- Handle and lock of a port cap in a glove cabinet, worked from inside a sleeve with one hand.
- Datum: port axis and the outer face of an acetal seat ring, in mm.
- The ring has a 176 throat with two opposite notches, 47 wide, out to radius 96.5. The bar passes these, then turns 90° and rests on the ring's lip. Stops on the lip, 4 high, meet its long sides.
- Turning must draw the cap 1 mm towards the ring against a sponge seal, about 45 N, and take up 0.2 of play.
- It is fixed to a 10 mm shoulder screw with 13 of M8 thread, which comes from the cap's side.
- Room outward: a bore 198 across, 40 deep.
- Effort at most about 1.8 N m.
- Damp, 37 °C, wiped with detergent.
- Three per cabinet, 240 a year.

The notches give the plan: 190 mm long with round ends and 44 wide, 1.5 mm clear on every side. Turned, each end reaches 7 mm over the lip.

The underside carries the locking action. Along both long edges it is bevelled 1.7 mm over a width of 14. The ramps start above the lip, although the cap still has 1.2 mm to travel, then climb and draw it in. A flat strip 16 mm wide remains between them, so the locked bar rests on a level face and doesn't creep back.

The middle rises to 24 mm, because the threaded hole is 18.5 deep and must stay closed on top. It also narrows to 32 mm, which fingers can close round. With 23 N at each end the middle sees 23 × 91.5 / (24 × 24² / 6) = 0.9 MPa. The ends are 14 mm high, with a short slit in the top of each.

ABS slides well on the acetal ring. The bar is milled from plate, since 240 a year don't pay for a mould.

The part in build123d (millimetres):

```python
"""Cap bar."""

from build123d import *

CAP_R = 108
SPINDLE_THREAD = (8, 6.8, 15.5, 18.5)
BAR_R, BAR_W, BAR_WAIST, BAR_END, BAR_H, BAR_ARCH = 95, 44, 32, 14, 24, 74
BAR_SLIT, BAR_BEVEL = (14, 2.5, 1.5), (14, 1.7)
TAP_DEPTH, DRILL_DEPTH = 11.5, 14  # defaults for M4, not used here: the bar's only hole is M8
DOWN = Rot(180, 0, 0)
CUT = Mode.SUBTRACT


def holes(points, d):
    with Locations(*points):
        Circle(d / 2, mode=CUT)


def peg(d, z0, z1, at=((0, 0),), mode=Mode.ADD):
    with Locations(*[(x, y, (z0 + z1) / 2) for x, y in at]):
        Cylinder(d / 2, z1 - z0, mode=mode)


def blind_threads(mouths, d=4, core=3.3, thread=TAP_DEPTH, depth=DRILL_DEPTH):
    """Tapped holes that run along -z of each mouth."""
    with Locations(*mouths):
        peg(d, -thread, 0, mode=CUT)
        peg(core, -depth, 0, mode=CUT)


def bar_outline():
    hollow = (BAR_W - BAR_WAIST) / 2
    radius = (BAR_ARCH**2 + hollow**2) / (2 * hollow)
    with BuildSketch() as outline:
        Circle(BAR_R)
        Rectangle(2 * BAR_R + 2, BAR_W, mode=Mode.INTERSECT)
        fillet(outline.vertices().filter_by(lambda v: abs(v.Y) > 1), 3)
        holes([(0, s * (radius + BAR_WAIST / 2)) for s in (-1, 1)], 2 * radius)
    return outline.sketch


with BuildPart() as bar:
    with BuildSketch(Plane.XZ):
        with BuildLine():
            ThreePointArc((-BAR_ARCH, BAR_END), (0, BAR_H), (BAR_ARCH, BAR_END))
            Polyline((BAR_ARCH, BAR_END), (CAP_R, BAR_END), (CAP_R, 0), (-CAP_R, 0), (-CAP_R, BAR_END), (-BAR_ARCH, BAR_END))
        make_face()
    extrude(amount=BAR_W, both=True)
    extrude(bar_outline(), BAR_H + 1, mode=Mode.INTERSECT)
    with BuildSketch(Plane.YZ):  # ramps that climb onto the lip and squeeze the seal
        Polygon((BAR_W / 2 - BAR_BEVEL[0], 0), (BAR_W / 2, 0), (BAR_W / 2, BAR_BEVEL[1]), align=None)
        mirror(about=Plane.YZ)
    extrude(amount=BAR_R, both=True, mode=CUT)
    with BuildSketch(Plane.XY.offset(BAR_END - BAR_SLIT[2])):
        with Locations((-BAR_ARCH, 0), (BAR_ARCH, 0)):
            SlotOverall(*BAR_SLIT[:2])
    extrude(amount=BAR_H, mode=CUT)
    blind_threads([DOWN], *SPINDLE_THREAD)

result = bar.part
```
